Each hull of a small harbour-cleaning catamaran needs a front end that parts the water and sends litter to either side. Twenty are needed a year, with no budget for moulds.
- It bonds to a hull section 130 mm wide and 180 mm deep, with a flat top. That section has a spigot 12 mm long, whose outside lies 2.55 mm inside the hull's skin.
- A foam wedge stands on the joint face and must fit inside: 110 mm long, 80 mm high, centred 92 mm below the top, 95 mm wide at the joint and 41 mm at its front.
- Water stands 135 mm below the top at the joint.
- It may reach up to 250 mm ahead of the joint.
- It meets quays at 0.5 m/s with 22 kg behind it, about 2.8 J.
- Vent, drain and leak probe are in the neighbouring section.

The end must be fine, hollow and tough at the tip. With no money for moulds, it is printed in PA12 powder, standing on end, then sealed and painted.

It is 220 mm long. The half width falls from 65 mm at the joint to about 2 mm at the tip, an entry of some 16 degrees a side. The top falls 102 mm towards the tip while the keel rises from 180 to 108 mm below the joint's top, so the tip itself stands just above the water.

The wall is 2.2 mm. Against a spigot set 2.55 mm inside the skin, that leaves 0.35 mm for epoxy. The first 33 mm are solid, since that is where a quay strikes; the knock is still to be tested. Behind the solid tip the shell is open to the joint, which lets the powder out and the foam wedge in. It has no other opening to seal.

CAD program (CadQuery, mm):

```python
"""Bow. Its tip points to -y, the joint face is at y = -258, and z = 0 is the hull's flat top at the joint."""

import math
import cadquery as cq

DEPTH = 222
TIP_Y, BOW_Y, WIDEST_Y, TRANSOM_Y = -478, -258, 30, 428
HULL_HALF, FORE_R, AFT_R, BOW_CURVE = 101, 1170, 2350, 0.00015
STEM = [(TIP_Y, -102), (-458, -68), (-434, -36), (-405, -16), (-340, -5), (BOW_Y, 0)]  # the reverse stem and the bow's top
BOW_EDGE = [(TIP_Y, 2), (-444, 24), (-400, 26), (-330, 14), (BOW_Y, 3)]  # height of the rounded deck edge
KEEL = [(TIP_Y, -108), (-440, -124), (-400, -140), (-340, -160), (BOW_Y, -180), (-180, -196), (-60, -213), (90, -DEPTH),
        (200, -220), (290, -214), (340, -212), (TRANSOM_Y, -212)]  # height of the keel
KEEL_FLAT = 0.3  # share of the width
WALL = 2.2
SOLID_TIP = 33


def along(table, y):
    """The value at y of a smooth curve through the table's rows, which never overshoots them."""
    rates = [(b[1] - a[1]) / (b[0] - a[0]) for a, b in zip(table, table[1:])]
    slopes = [rates[0], *(2 * p * q / (p + q) if p * q > 0 else 0 for p, q in zip(rates, rates[1:])), rates[-1]]
    k = min(max(sum(row[0] <= y for row in table) - 1, 0), len(rates) - 1)
    (y0, a), (y1, b) = table[k], table[k + 1]
    h, t = y1 - y0, (y - y0) / (y1 - y0)
    return (1 + 2 * t) * (1 - t) ** 2 * a + t * (1 - t) ** 2 * h * slopes[k] + t * t * (3 - 2 * t) * b + t * t * (t - 1) * h * slopes[k + 1]


def half_beam(y):
    """Half the hull's width: two arcs from the widest place, and a nearly straight entry."""
    if y < BOW_Y:
        root = WIDEST_Y - BOW_Y
        return half_beam(BOW_Y) - (BOW_Y - y) * root / math.sqrt(FORE_R ** 2 - root ** 2) - BOW_CURVE * (BOW_Y - y) ** 2
    r = FORE_R if y < WIDEST_Y else AFT_R
    return HULL_HALF - r + math.sqrt(r * r - (y - WIDEST_Y) ** 2)


def station(y, inset):
    """The bow's section at y, drawn in by inset: a flat keel, round bilges, upright sides and a rounded deck edge."""
    lean = lambda f: inset * math.hypot(1, f(y + 0.5) - f(y - 0.5))
    b = half_beam(y) - lean(half_beam)
    keel = along(KEEL, y) + lean(lambda v: along(KEEL, v))
    top = along(STEM, min(y, BOW_Y)) - lean(lambda v: along(STEM, min(v, BOW_Y)))
    edge = min(along(BOW_EDGE, min(y, BOW_Y)), 0.45 * (top - keel))
    flat, high, crown = KEEL_FLAT * b, top - keel, b - min(0.4 * edge + 1, 0.55 * b)
    side = [(flat, keel), (0.72 * b, keel), (b, keel + 0.1 * high), (b, keel + 0.3 * high), (b, keel + 0.6 * high), (b, top - edge)]
    curves = [side, [(b, top - edge), (b, top - 0.25 * edge), (crown, top)]]
    port = [[cq.Vector(x, y, z) for x, z in curve] for curve in curves]
    starboard = [[cq.Vector(-x, y, z) for x, z in curve[::-1]] for curve in curves[::-1]]
    return cq.Wire.assembleEdges([
        *(cq.Edge.makeBezier(c) for c in port),
        cq.Edge.makeLine(port[-1][-1], starboard[0][0]),
        *(cq.Edge.makeBezier(c) for c in starboard),
        cq.Edge.makeLine(starboard[-1][-1], port[0][0]),
    ])


def hull_loft(inset=0):
    """The skin of the bow, drawn in by inset; it runs a little past the joint."""
    start, end, count = TIP_Y + SOLID_TIP * bool(inset), BOW_Y + 22, 22
    wires = [station(start + (end - start) * k / count, inset) for k in range(count + 1)]
    return cq.Workplane(obj=cq.Solid.makeLoft(wires))


block = (
    cq.Workplane("XY")
    .box(2 * (HULL_HALF + 9), BOW_Y - TIP_Y + 1, DEPTH + 18, centered=(True, False, True))
    .translate((0, TIP_Y - 1, -DEPTH / 2))
)

result = hull_loft().intersect(block).cut(hull_loft(WALL))
```
